50,000 a year of the fixed spring contact for a knife switch in an open battery holder. It is riveted under a cell's plus contact, flat on the end wall. Datum: the rivet's axis and the wall's face, y up.

- Rivet: 3 mm shank, with a 5.5 mm head on top. It allows 0.3 mm of thickness here.
- Blade: brass, 4 mm wide, lying 0.3 to 1.3 mm off the wall. Its pivot is 15.6 mm to the left at y = 0. Shut, it slopes up to the right at 32°, its lower edge resting on the rivet's head. It comes down from above.
- Contact force: about 0.7 N, kept up through vibration and years of use.
- Floor: 7.15 mm below the axis.
- The cell goes in from above and sits centred on the rivet. Its shoulder comes no nearer the wall than 2.6 mm.
- Current: 0.25 A, just under 1 A at stall.

It has to conduct and stay springy, so I stamp it from 0.3 mm phosphor bronze in a progressive die.

The eye is 5.3 mm across and sits under the rivet's head. From there the strip goes down and sideways as a 2.1 mm bar, which ends 6.6 mm below the axis and so clears the floor. A 3 mm tongue rises from the bar, 6.8 mm to the left of the rivet. This roundabout path keeps the tongue clear of the cell's pip as the cell goes in.

The tongue bows off the wall, then returns to a nose about 0.9 mm from it. The blade's face is at 1.3 mm, so it lifts the nose by nearly 0.4 mm. With 0.7 N at 6 mm from the tongue's root, the stress there is about 95 MPa, low for this alloy.

Above the nose the tip flares out to catch the blade. Free, the tongue stays within 2 mm of the wall. With the blade under it the tip rises to about 2.5 mm, just short of the cell's shoulder at 2.6.

CAD program (build123d, mm):

```python
"""Switch jaw. Flat on the end wall at z = 0; the tongue bows away, comes back to a nose that presses the blade, and flares."""

from build123d import *

STRIP = 0.3  # thickness of the bronze strip
RIVET_HOLE = 3.1
JAW_EYE_D, JAW_BAR_W, JAW_DROP, JAW_FILLET = 5.3, 2.1, 6.6, 0.5
TONGUE_X, TONGUE_W, TONGUE_ROOT, TONGUE_R = -6.8, 3, -3.95, 0.9  # the tongue stands aside from the cell's way in
TONGUE_BENDS = ((45, 1.3), (-55, 3.3), (45, 1))  # each bend and the straight after it; the blade lifts the nose by 0.37, against 0.7 N


def jaw_outline(tongue_to):
    """The jaw's eye, the bar below it, and its tongue as far up as tongue_to."""
    with BuildSketch(mode=Mode.PRIVATE) as outline:
        near, far, bar_top = TONGUE_X + TONGUE_W / 2, TONGUE_X - TONGUE_W / 2, JAW_BAR_W - JAW_DROP
        Polygon((-JAW_EYE_D / 2, 0), (-JAW_EYE_D / 2, bar_top), (near, bar_top), (near, tongue_to), (far, tongue_to),
                (far, -JAW_DROP), (JAW_EYE_D / 2, -JAW_DROP), (JAW_EYE_D / 2, 0), align=None)
        fillet([v for v in outline.vertices() if v.Y < bar_top + 1e-6], JAW_FILLET)
        Circle(JAW_EYE_D / 2)
        Circle(RIVET_HOLE / 2, mode=Mode.SUBTRACT)
    return outline.sketch


outline = jaw_outline(TONGUE_ROOT)
with BuildPart() as jaw:
    extrude(outline, amount=STRIP)
    with BuildSketch(Plane.YZ.offset(TONGUE_X)):
        with BuildLine():
            at, heading = Vector(TONGUE_ROOT, STRIP / 2), Vector(1, 0)
            for angle, straight in TONGUE_BENDS:
                bend = JernArc(at, heading, TONGUE_R + STRIP / 2, angle)
                heading = bend % 1
                at = Line(bend @ 1, bend @ 1 + heading * straight) @ 1
        trace(line_width=STRIP)
    extrude(amount=TONGUE_W / 2, both=True)

result = jaw.part
```
